A small drive motor lies flat in a window cleaning robot, and this bracket fixes it to the chassis. Take the motor's axis at its front face as the datum. The motor has a boss 10 mm across and 2 mm high, and M2.5 threads 8 mm to the left and right of the axis. Two chassis bosses for 2.2 mm tapping screws end 9.7 mm below the axis, 6.2 mm ahead of the face and 7.5 mm to either side. The bracket also closes the end of a greased gear room: an opening 23.3 mm wide in the chassis and, above it, a round passage of 6.2 mm radius about the axis. The motor weighs 102 g and reacts with 22 mN m at most; a separate bearing takes the end thrust. The motor must go in from above with its worm already fitted. 120,000 a year.

A wall moulded into the chassis would force the assembler to fit the motor's screws and worm inside the gear room. A loose angle lets the motor be finished on the bench and lowered in.

The loads are small: 22 mN m over screws 16 mm apart is 1.4 N on each. Galvanised sheet of 1.2 mm is ample, and at 120,000 a year a progressive die pays. It punches the 10.1 mm hole for the motor's boss, the 2.8 and 2.4 mm screw holes, and bends up the foot.

The inside bend radius is 1 mm. The foot is 9.4 mm long, so its holes begin 2.8 mm beyond the bend and stay round. The plate is 23 mm wide, to fill the chassis opening with little play, and rises 8 mm above the axis to cover the round passage. The free corners have a radius of 2 mm.

The part in CadQuery (millimetres):

```python
"""Motor plate. About the motor's axis; its foot lies toward +x."""

import cadquery as cq

SMALL_CLEAR = 2.4
MOTOR_BOSS = 10
MOTOR_SCREW_R = 8
MOTOR_Z = 38.6
MOTOR_PLATE, MOTOR_PLATE_WIDE, MOTOR_PLATE_TOP, MOTOR_PLATE_BEND, MOTOR_PLATE_CORNER = 1.2, 23, 8, 1, 2  # an angle, screwed to motor and chassis
FOOT_Z, FOOT_LONG, FOOT_SCREW_X, FOOT_SCREW_Y = 28.9, 9.4, 7.5, 6.2

MOTOR_SCREWS, MOTOR_SCREW_HOLE = [(0, MOTOR_SCREW_R), (0, -MOTOR_SCREW_R)], 2.8

half, drop, t = MOTOR_PLATE_WIDE / 2, MOTOR_Z - FOOT_Z, MOTOR_PLATE

plate = (
    cq.Workplane("XZ")
    .moveTo(-MOTOR_PLATE_TOP, 0)
    .lineTo(drop - MOTOR_PLATE_BEND - t, 0)
    .tangentArcPoint((drop, MOTOR_PLATE_BEND + t), relative=False)
    .lineTo(drop, FOOT_LONG)
    .lineTo(drop - t, FOOT_LONG)
    .lineTo(drop - t, t + MOTOR_PLATE_BEND)
    .tangentArcPoint((drop - t - MOTOR_PLATE_BEND, t), relative=False)
    .lineTo(-MOTOR_PLATE_TOP, t)
    .close()
    .extrude(half, both=True)
    .edges("(|Z and <X) or (|X and >Z)")
    .fillet(MOTOR_PLATE_CORNER)
)

motor_holes = (
    cq.Workplane("XY")
    .circle((MOTOR_BOSS + 0.1) / 2)
    .pushPoints(MOTOR_SCREWS)
    .circle(MOTOR_SCREW_HOLE / 2)
    .extrude(t)
)
foot_holes = (
    cq.Workplane("YZ", origin=(drop, 0, 0))
    .pushPoints([(y, FOOT_SCREW_Y) for y in (FOOT_SCREW_X, -FOOT_SCREW_X)])
    .circle(SMALL_CLEAR / 2)
    .extrude(-t)
)

result = plate.cut(motor_holes).cut(foot_holes)
```
